The free rear wheel of a pool robot needs a cover plate that hides its axle screw and fills the three fields of a spoked trim ring. Heights count outward from the flat seat in the wheel, where the screw's head stays 2.8 mm below. The trim snaps into the wheel over this plate: up to 1.5 mm its ring is 65.1 mm inside, above that 62.4 mm, and three spokes 3.8 mm wide lie from 1.5 to 5.4 mm, 120 degrees apart. A 2.3 mm peg under each spoke, 26 mm from the centre, runs on into the wheel. Expect wall scrapes, sun and chlorine; 40,000 a year.

The trim already snaps into the wheel, so it can hold this plate too, and the plate needs no fixing of its own. It is moulded in PP, in two plates parted at the back of its web. The grade must be UV-stabilised, as plain PP turns brittle in the sun.

A round web, 64.6 mm across and 1.5 mm thick, lies on the seat and fills the space under the trim. Three 2.8 mm holes let the trim's pegs through, which stops the plate from turning. Three pads rise between the spokes with 0.2 mm of clearance to them. They are 6.4 mm high, 1 mm above the trim, so a wall scrapes them before the trim.

The pads are hollow from behind, with walls of about 1.6 mm and a 2 mm top, because solid blocks would sink as they cool. Grooves 0.7 mm deep at 2.4 mm pitch cross the tops.

The part in FreeCAD (millimetres):

```python
"""Wheel face."""

import math
import FreeCAD as App
import Part
from FreeCAD import Vector

THIN = 2.0
DRAFT = 1.0
PAD_D = 62
SPOKE_W = 3.8
PAD_H = 6.4
PAD_PITCH = 2.4
TRIM_PEG_R = 26
TRIM_PEG_D = 2.5


def polar(r, angle, z=0):
    return Vector(r * math.cos(math.radians(angle)), r * math.sin(math.radians(angle)), z)


def slope(angle):
    return math.tan(math.radians(angle))


def around(count, shape):
    return [shape.rotated(Vector(0, 0, 0), Vector(0, 0, 1), 360 * k / count) for k in range(count)]


TRIM_PEGS = [polar(TRIM_PEG_R, 90 + 120 * k) for k in range(3)]
PAD_WEB = 1.5


def pad_wire(inset=0.0, z=0.0):
    """One of the three fields between the trim's spokes; it lies about -y."""
    up = Vector(0, 0, 1)
    r = 3.5 - inset
    # The corner arcs keep their centres at every inset
    side = SPOKE_W / 2 + 0.2 + 3.5
    reach = PAD_D / 2 - 3.5
    angle = -30 - math.degrees(math.asin(side / reach))
    apex = Vector(0, -side / math.sin(math.radians(60)), z)
    left = polar(reach, 180 - angle, z)
    right = polar(reach, angle, z)
    return Part.Wire([
        Part.makeCircle(r, apex, up, 60, 120),
        Part.makeLine(apex + polar(r, 120), left + polar(r, 120)),
        Part.makeCircle(r, left, up, 120, 180 - angle),
        Part.makeCircle(PAD_D / 2 - inset, Vector(0, 0, z), up, 180 - angle, 360 + angle),
        Part.makeCircle(r, right, up, angle, 60),
        Part.makeLine(right + polar(r, 60), apex + polar(r, 60)),
    ])


def pad_solid(inset, height):
    """A field drawn up from z = 0 with draft."""
    return Part.makeLoft([pad_wire(inset), pad_wire(inset + height * slope(DRAFT), height)], True, True)


# One pad with its grooves
stripes = [
    Part.makeBox(PAD_PITCH / 2, 2 * PAD_D, PAD_H, Vector(k * PAD_PITCH - PAD_PITCH / 4, -PAD_D, PAD_H / 2))
    for k in range(-10, 11)
]
grooves = Part.Face(pad_wire(1.4, PAD_H - 0.7)).extrude(Vector(0, 0, 0.7))
grooves = grooves.common(Part.makeCompound(stripes))
pad = pad_solid(0, PAD_H).cut(grooves)

pads = Part.makeCylinder((PAD_D + 2.6) / 2, PAD_WEB)
pads = pads.multiFuse(around(3, pad)).removeSplitter()
pads = pads.cut(around(3, pad_solid(1.6, PAD_H - THIN)))
pads = pads.cut([Part.makeCylinder((TRIM_PEG_D + 0.3) / 2, PAD_WEB, at) for at in TRIM_PEGS])

result = pads
Part.show(result)
```
